A gloved hand lifts the 5 mm acrylic hatch off a fruit bin by this pull. Eight magnets hold the hatch with 170 N, and it weighs about 2 kg. Taking the axis of the hose inlet as datum, with x rearward, the hatch has two Ø4.5 holes for M4 screws at x 52 and 88, both at y 14. The inlet's flange reaches 34 mm from its axis, and the hose stands upright there, so fingers need room beside it. The pull is washed with the bin and must not cut the glove; 100 a year.

Lifting may take 170 N from the magnets and 20 N of weight. A Z of 2 mm stainless 304 bears this with two bends, and stands washing without a coating.

The foot is 56 long and 22 wide, and starts 8 mm behind the inlet's flange. The hand pulls at the middle of the lip along the fin's top, 24 mm from the screw line, so the foot bends there by 190 × 24 = 4,560 N mm. Across the two holes 47 mm of metal remain, which gives 146 MPa where 304 yields at 205.

The fin is 52 high over its whole length, tall enough for gloved fingers, and its lip gives them something to hook under. A plain fin can only be pinched: a strong hand pinches with about 100 N, which at a friction of 0.4 on both faces lifts 80 N. A new gasket under the hatch pushes up with 125 N, which leaves 190 − 125 = 65 N to the hand. But an ordinary hand, which pinches with 70 N, lifts only 56, and as the gasket sets the load grows toward 190. So the lip reaches 20 mm out on the side away from the screws, and has its corners rounded to 5 mm. Its front end stands 22 mm clear of the hose's cuff, and fingers that find no place on the lip have open room behind it. The blank is laser-cut with its holes, tumbled so that no edge cuts the hand, and passivated.

The part in build123d (millimetres):

```python
"""Hatch pull. x = 0 is its rear end, 98 mm behind the inlet's axis; z = 0 is the hatch's upper face."""

from build123d import *

PULL_L = 56
PULL_H = 52
PULL_T = 2
LIP_W = 20  # the fingers hook under the lip, on the side away from the screws
LIP_R = 5
PULL_PATH = [(-LIP_W, PULL_H - PULL_T), (0, PULL_H - PULL_T), (0, 0), (22, 0)]
CLEAR = {2.5: 2.9, 3: 3.4, 4: 4.5, 5: 5.5, 6: 6.6, 8: 9, 10: 11}
ACROSS = Plane.YZ  # sections of pieces that are bent about x


def bent_section(plane, path, t, r):
    """The sketch of a bent sheet: the metal lies to the left of the path, with inner radius r."""
    points = [Vector(*p) for p in path]
    ways = [(b - a).normalized() for a, b in zip(points, points[1:])]
    lefts = [Vector(-w.Y, w.X) * t for w in ways]
    inner = [points[0] + lefts[0], *(p + a + b for p, a, b in zip(points[1:], lefts, lefts[1:])), points[-1] + lefts[-1]]
    face = Face(Wire.make_polygon(points + inner[::-1]))
    for k in range(1, len(points) - 1):
        to_left = ways[k - 1].cross(ways[k]).Z > 0
        for corner, radius in ((points[k], r + t * to_left), (inner[k], r + t * (not to_left))):
            face = face.fillet_2d(radius, [face.vertices().sort_by_distance(corner)[0]])
    return plane * face


PULL_SCREWS = [(x, 14) for x in (-PULL_L + 10, -10)]

with BuildPart() as pull:
    extrude(bent_section(ACROSS.offset(-PULL_L), PULL_PATH, PULL_T, PULL_T), PULL_L, dir=(1, 0, 0))
    fillet(pull.edges().filter_by(Axis.Z).group_by(Axis.Y)[0], LIP_R)  # the lip's corners
    with Locations([(x, y, PULL_T) for x, y in PULL_SCREWS]):
        Hole(CLEAR[4] / 2, PULL_T)

result = pull.part
```
